A wardrobe carcass stands on a low, levelled base in a masonry recess 1,390 mm wide. Please design the base's rear member.

Datum: middle of the recess, floor level. Three cross members, each 38 mm wide and 63 mm high, butt against its front face, centred at x = -672, 0 and 672. The front member is 1,382 mm long. The carcass's 18 mm bottom board lies on top, 63 mm above the floor, and is drilled for 5 x 50 screws at x = ±140 and ±420. Those holes lie 69 mm in front of the carcass's back panel and must meet the middle of your part. The carcass's 18 mm sides, with inner faces at x = ±655, stand partly on its ends.

It carries about 200 N from the bottom board and a small share of the sides' load, and keeps the carcass from tipping. The floor is mopped now and then. We need 300 a year.

The part ties three cross members together and gives the carcass something to be screwed to. Stock spruce, 38 x 63 mm, does both: set on edge, it gives the 63 mm height with no planing. I cut it to 1,382 mm, like the front member, which leaves 4 mm a side in the recess.

Each joint gets two 5 x 80 screws from behind, 16 and 47 mm above the floor, so the cross member can't turn about a single screw. They pass 38 mm of rail and go 42 mm into the end grain. Their 5.5 mm holes are countersunk.

Four 3.5 mm pilot holes in the top, at x = ±140 and ±420, take the hold-down screws. A 5 x 50 screw reaches 32 mm past the bottom board, so the pilots are 33 mm deep. Crosscutting and a drilling jig are all it needs.

The part in OpenSCAD (millimetres):

```openscad
// Rear base rail.

$fn = 96;

WIDTH = 1310;
T = 18;  // the carcass's bottom board and sides
BASE_W = 38;  // softwood ladder, levelled and screwed to the walls before the carcass goes on
BASE_H = 63;
GROUND_T = 18;
BASE_HALF = WIDTH / 2 + T + GROUND_T;
BEARER_X = [BASE_W / 2 - BASE_HALF, 0, BASE_HALF - BASE_W / 2];
CARCASS_SCREW = [5, 50];  // diameter, length
BASE_SCREW = [5, 80];
SPARE = 1;
PILOT = [[5, 3.5], [3.5, 2.5]];  // screw diameter, hole diameter
CLEARANCE = [[6, 6.5], [5, 5.5], [3.5, 4]];
BASE_SCREW_Z = [16, 47];
HOLD_DOWN_X = [-420, -140, 140, 420];
eps = 0.01;

// Pilot hole, down from the origin, for a screw that first passes through grip.
module pilot(screw, grip) {
    depth = screw[1] - grip + SPARE;
    translate([0, 0, -depth])
        cylinder(d = lookup(screw[0], PILOT), h = depth + eps);
}

// Clearance hole with a 90 degree countersink, down from the origin through thickness.
module countersink(screw, thickness) {
    translate([0, 0, -thickness - eps])
        cylinder(d = lookup(screw[0], CLEARANCE), h = thickness + 2 * eps);
    translate([0, 0, -screw[0]])
        cylinder(r1 = 0, r2 = screw[0] + eps, h = screw[0] + eps);
}

module rail() {
    difference() {
        translate([-BASE_HALF, -BASE_W / 2, 0])
            cube([2 * BASE_HALF, BASE_W, BASE_H]);

        for (x = BEARER_X, z = BASE_SCREW_Z)
            translate([x, BASE_W / 2, z])
                rotate([-90, 0, 0])
                    countersink(BASE_SCREW, BASE_W);

        for (x = HOLD_DOWN_X)
            translate([x, 0, BASE_H])
                pilot(CARCASS_SCREW, T);
    }
}

rail();
```
